A child flicks this knob to spin the rotor of a toy box fan, 100,000 of which are made a year, and it should keep turning for a moment. It sits in front of a grille hub whose front face, the datum, is 11.8 mm across, with a 4.8 mm bore running 4.0 back. Behind the hub is the rotor, with its front face at 4.2; its 4.8 mm hole has a flat 1.9 from the axis and a floor at 6.5, and a 2 x 6 thread-forming screw comes through that floor from a seat at 7.7. Nothing may be oiled.

To run freely, the knob and rotor must clamp each other and never the grille. I let the shaft's end, 6.5 behind the hub's front, seat on the floor of the rotor's hole. The screw pulls the two tight there, while 0.2 stays free on each side of the hub.

The shaft is 4.6 in the 4.8 bore. Its flat, 1.8 from the axis, starts where the hub ends, so the bearing stretch stays round. A 1.6 pilot takes 4.8 mm of screw and leaves 1.0 of wall at the flat.

Acetal runs dry on the grille with little friction. The disc is 12.8 across, which covers the hub's face, and a bar 2.6 wide and 2.2 high gives the finger something to push. The injection mould parts behind the disc, with the shaft in the core, so there is no seam along the running surface.

The model, in FreeCAD:

```python
"""Knob. The origin is on the shaft's axis, 10.2 behind the grille hub's front face, and the finger's bar points to -Y.

HUB_FRONT and HUB_BACK are the rotor's front face and its screw's seat.
"""

import math

import FreeCAD as App
import Part
from FreeCAD import Vector

WALL = 1.2
FINE_DRAFT = 0.6
PLAY = 0.2  # running fits
PILOT_D = 1.6
KNOB_D = 12.8
KNOB_T = 1.6
KNOB_Y = -10.4
GRIP_BAR_W = 2.6
GRIP_BAR_H = 2.2
SHAFT_D = 4.6
SHAFT_FLAT = 1.8
HUB_FRONT = -6
HUB_BACK = -2.5


def disc(d, start, end, taper):
    """A disc along Y from start to end; its side is drafted by taper."""
    height = abs(end - start)
    far_radius = d / 2 - height * math.tan(math.radians(taper))
    return Part.makeCone(d / 2, far_radius, height, Vector(0, start, 0), Vector(0, end - start, 0))


def bar(length, width, start, end, taper):
    """A round-ended bar along X, from start to end in Y; its sides are drafted by taper."""
    x = (length - width) / 2
    r0 = width / 2
    r1 = r0 - abs(end - start) * math.tan(math.radians(taper))

    def section(x, *corners):
        points = [Vector(x, y, z) for y, z in corners]
        return Part.Face(Part.makePolygon(points + points[:1]))

    middle = section(-x, (start, -r0), (start, r0), (end, r1), (end, -r1)).extrude(Vector(2 * x, 0, 0))
    ends = []
    for side in (-1, 1):
        half = section(side * x, (start, 0), (start, side * r0), (end, side * r1), (end, 0))
        ends.append(half.revolve(Vector(side * x, 0, 0), Vector(0, 1, 0), 180))
    return middle.multiFuse(ends).removeSplitter()


def round_edge(solid, y, radius):
    """Rounds the edges that lie at y."""
    return solid.makeFillet(radius, [e for e in solid.Edges if abs(e.CenterOfMass.y - y) < 1e-4])


face = KNOB_Y - KNOB_T
bar_end = face - GRIP_BAR_H
shaft_end = HUB_BACK - WALL
flat_start = HUB_FRONT - PLAY

plate = round_edge(disc(KNOB_D, KNOB_Y, face, 3), face, 0.5)
grip = round_edge(bar(KNOB_D - 1.4, GRIP_BAR_W, face, bar_end, 3), bar_end, 0.8)

# The knob's shaft, and where it has its flat
shaft = Part.makeCylinder(SHAFT_D / 2, shaft_end - KNOB_Y, Vector(0, KNOB_Y, 0), Vector(0, 1, 0))
flat = Part.makeBox(2 * SHAFT_D, shaft_end - flat_start + 1, SHAFT_D, Vector(-SHAFT_D, flat_start, SHAFT_FLAT))
shaft = shaft.cut(flat)

knob = plate.multiFuse([grip, shaft]).removeSplitter()
knob = knob.cut(disc(PILOT_D, shaft_end, KNOB_Y, FINE_DRAFT))

result = knob
Part.show(result)
```
